The floor of a prosthetic thigh's box, through which the wearer's weight reaches the knee. Positions are from the box's middle, on this part's upper face.

- Walls standing on it: two side plates, 8 mm thick and 82 over the outside, from 54 behind to 38.5 ahead; between them a front plate.
- Six M4 screws go up into the side plates, 37 mm to each side, at 48 and 8 behind and 34.5 ahead.
- Below: a standard four-hole adapter, 50 mm square and 4.5 thick, with M6 x 12 screws on a 36 mm square. Its centre is 48 behind and 8 inward.
- Above: a circuit board on four M2.5 screws (5.5 and 20.5 ahead, 22.5 to each side), and a battery socket on two (5.5 behind; 4 inward and 20 outward).
- The battery stands on it, reaches 75 behind and narrows toward the back.
- Load: 2,240 N upward, its line 62 mm ahead of the adapter's centre. Dry. Five a year.

I mill it from 7075-T6 plate and anodise it: but for its outline it has only holes, square to two flat faces.

The weight bends it between the side plates. Its line passes ahead of the adapter, which tips about its rear screws, so the adapter's front edge presses with 2,240 x (62 + 18) / (25 + 18) = 4.17 kN. Taken as a point load, that gives 4,170 x 29 x 45 / 74 = 73.5 N m. Only 31 mm of the adapter's length lies between the side plates, so 9 mm of thickness sees 73,500 / (31 x 9² / 6) = 176 MPa, about a third of what this alloy stands. The thickness also gives the adapter's M6 screws 7.5 mm of thread, tapped right through, so no nuts stand up under the battery.

The adapter's rear screws lie 66 mm behind the middle, beyond the side plates, so the plate runs on to 74. There it also carries the battery, and its rear corners are cut off by 15 mm to follow the battery's shape. The M2.5 holes are blind, with 6 mm of thread.

The model, in CadQuery:

```python
"""Base plate: x forward, y up, z outward. The origin is 95 mm above the brief's, so the upper face lies at y = -95."""

import math
import cadquery as cq


def grid(xs, zs):
    return [(x, z) for x in xs for z in zs]


def both(size, middle=0):
    return middle - size, middle + size


PITCH = {2: 0.4, 2.5: 0.45, 3: 0.5, 4: 0.7, 5: 0.8, 6: 1, 8: 1.25, 16: 1}  # ISO coarse; M16 is fine
CLEARANCE = {2: 2.4, 2.5: 2.9, 3: 3.4, 4: 4.5, 5: 5.5, 6: 6.6, 8: 9}
DRILL_POINT = 140
ADAPTER_HOLES = 36
MOTOR_D = 77
CHASSIS_W = 82
CHASSIS_HALF = MOTOR_D / 2
CHASSIS_H = 95
PLATE_T, BASE_T = 8, 9
BASE_BACK, BASE_CORNER = -74, 15
LEG_LINE = (-48, -8)
SIDE_MIDDLE, FRONT_MIDDLE = (CHASSIS_W - PLATE_T) / 2, CHASSIS_HALF - PLATE_T / 2
BASE_SCREWS = grid((-48, -8, FRONT_MIDDLE), both(SIDE_MIDDLE))
KNEE_ADAPTER_SCREWS = grid(both(ADAPTER_HOLES / 2, LEG_LINE[0]), both(ADAPTER_HOLES / 2, LEG_LINE[1]))
BOARD_SCREW = 2.5
BOARD_INSET = 3.5
BRIDGE_SIZE, BRIDGE_AT = (22, 52), (13, 0)
DOCK_AT = (-5.5, 8)
DOCK_SCREWS = grid([DOCK_AT[0]], both(12, DOCK_AT[1]))


def board_feet(at, size):
    return grid(both(size[0] / 2 - BOARD_INSET, at[0]), both(size[1] / 2 - BOARD_INSET, at[1]))


def point_length(d):
    return d / 2 / math.tan(math.radians(DRILL_POINT / 2))


def core_depth(size, depth):
    return depth + 2 * PITCH[size]


def tapped(size, depth):
    """Blind tapped hole: thread, core hole and the drill's point."""
    core = size - PITCH[size]
    bottom = core_depth(size, depth)
    return (
        cq.Workplane("XZ")
        .polyline([
            (0, 0),
            (size / 2, 0),
            (size / 2, depth),
            (core / 2, depth),
            (core / 2, bottom),
            (0, bottom + point_length(core)),
        ])
        .close()
        .revolve(360, (0, 0), (0, 1))
        .val()
    )


BASE_TAPS, BASE_THREAD = board_feet(BRIDGE_AT, BRIDGE_SIZE) + DOCK_SCREWS, 6

tap = tapped(BOARD_SCREW, BASE_THREAD)
plate = (
    cq.Workplane("XZ", origin=(0, -CHASSIS_H, 0))
    .moveTo((BASE_BACK + CHASSIS_HALF) / 2, 0)
    .rect(CHASSIS_HALF - BASE_BACK, CHASSIS_W)
    .extrude(BASE_T)
    .edges("|Y and <X").chamfer(BASE_CORNER)
    .edges("|Y and >X").chamfer(1)
    .pushPoints(BASE_SCREWS).circle(CLEARANCE[4] / 2).cutBlind(BASE_T)
    .pushPoints(KNEE_ADAPTER_SCREWS).circle(6 / 2).cutBlind(BASE_T)
    .pushPoints(BASE_TAPS).cutEach(lambda loc: tap.moved(loc), useLocalCoords=True)
)

result = plate
```
